A small servo holds down the parachute hatch of a camera airplane, and I need the piece that seats it on a 3 mm plywood frame.

Datum is the frame's rear face, with the servo's output axis as centre. Seen from behind, the case is 23 x 12 mm, and its middle lies 5.5 mm to the left of the axis. Its ears span 32 mm, and their front faces must stand 6 mm behind the frame. The frame has a matching window. Its other cut-outs begin 29 mm to the left, 23 above and 27 below.

The servo can stall at 0.2 N m, and the hatch pulls at its hook with some 10 N. It's inside the fuselage, dry. We build 2,000 a year, one in each.

The servo's ears must stand 6 mm off the frame, so the piece is a spacer with a window, and one layer of 6 mm birch plywood gives the distance directly. It is laser-cut and needs no tool. Plywood also glues well to the plywood frame.

The window is 23.4 x 12.4 mm, 0.2 mm clear of the case on each side, and its middle lies 5.5 mm left of the output. The ears then overlap the wood by 4.3 mm at each end.

I make the outline 42 x 20 mm with 3 mm corners. That leaves 9.3 mm of wood at the ends and 3.8 mm along the sides, and reaches 26.5 mm to the left, short of the frame's next hole. About 540 mm² of glue face holds it. The hatch's 10 N is 0.02 MPa on that, so the servo's own glue is the weaker joint.

The model, in CadQuery:

```python
"""Release plate, seen from behind: x to the right, y up, z back from the frame's rear face.

The servo's output axis is at x = 0, y = 160.
"""

import cadquery as cq

PLAY = 0.2  # between the servo's case and the window, on each side
SERVO_12 = dict(length=23, width=12, height=23, ears=32)
RELEASE_AT = (0, -394, 160)
RELEASE_PLATE = (42, 20, 6)

length, width = SERVO_12["length"], SERVO_12["width"]

plate = (
    cq.Workplane("XY", origin=((width - length) / 2, RELEASE_AT[2], 0))
    .box(*RELEASE_PLATE, centered=(True, True, False))
    .edges("|Z")
    .fillet(3)
)

# Takes the release servo's case.
release_window = (
    cq.Workplane("XY", origin=((width - length) / 2, RELEASE_AT[2], 0))
    .rect(length + 2 * PLAY, width + 2 * PLAY)
    .extrude(RELEASE_PLATE[2])
)

result = plate.cut(release_window)
```
